- Closes the lower end of an upright column and carries a worm gearmotor hanging below it.
- Column: steel tube, 140 mm wide and 100 mm deep, corner radius 12.
- Datum: a 25 mm shaft that comes down through the column, midway across its width and 28.85 mm behind its front face.
- The gearbox flange measures 104 x 96 mm about the shaft, the longer side across the column's width. It has four 9 mm holes on 84 x 76 mm.
- The gearbox also locates the shaft's lower end.
- Loads: 56 N m peak torque, 9.4 kg of gearmotor, and about 1 kN sideways from the belts.
- Nothing may stand behind the column's rear face.
- One per machine, 20 a year.

The shaft sits near the column's front, so the gearbox flange and two of its bolts lie ahead of the tube. A cap of the column's own size would miss those bolts. I make the plate 140 x 140 mm, flush at the back and 40 mm proud at the front, which covers the whole flange.

It is laser-cut from 10 mm S235 and welded to the tube's end. The corners repeat the column's 12 mm radius. A 36 mm hole clears the 25 mm shaft with 5.5 mm all round, so the gearbox alone locates it.

Four M8 threads are tapped through the plate, 10 mm long. The bolts sit 56.6 mm from the axis, so the peak torque puts 56 / (4 x 0.0566) = 250 N on each, far below what an M8 holds.

The part in build123d (millimetres):

```python
"""Motor cap."""

from build123d import *

BOTH = (1, -1)


def hollow(w, h, wall):
    return {"type": "box", "w": w, "h": h, "wall": wall, "r": 2 * wall}


def flat(w, h):
    return {"type": "rect", "w": w, "h": h}


def corners(across, along):
    return [(a * across / 2, b * along / 2) for a in BOTH for b in BOTH]


BLOCK_HEIGHT = 30
PULLEY_D = 77.7
BELT_BACK = 2
BELT_R = PULLEY_D / 2 + BELT_BACK
GEAR_BOLTS = corners(84, 76)
RAIL_FACE = 80
BRIDGE_DEPTH = 100
BRIDGE_WALL = 6
RAIL_STRIP = flat(30, 8)
RAIL_BED = flat(20, 2)
BRIDGE_FACE = RAIL_FACE + RAIL_STRIP["h"] + RAIL_BED["h"]
BRIDGE_BACK = BRIDGE_FACE + BRIDGE_DEPTH
COLUMN_TUBE = hollow(140, BRIDGE_DEPTH, BRIDGE_WALL)
COLUMN_CAP, MOTOR_CAP_DEPTH, SHAFT_PASSAGE = 10, 140, 36
PLATE_BACK = RAIL_FACE - BLOCK_HEIGHT
BELT_SPACER = 28
SHAFT_Y = PLATE_BACK + BELT_SPACER + BELT_R

with BuildPart() as cap:
    with BuildSketch():
        with Locations((0, BRIDGE_BACK - SHAFT_Y - MOTOR_CAP_DEPTH / 2)):
            RectangleRounded(COLUMN_TUBE["w"], MOTOR_CAP_DEPTH, COLUMN_TUBE["r"])
        Circle(SHAFT_PASSAGE / 2, mode=Mode.SUBTRACT)
    extrude(amount=COLUMN_CAP)
    with Locations(*GEAR_BOLTS):
        Hole(8 / 2)

result = cap.part
```
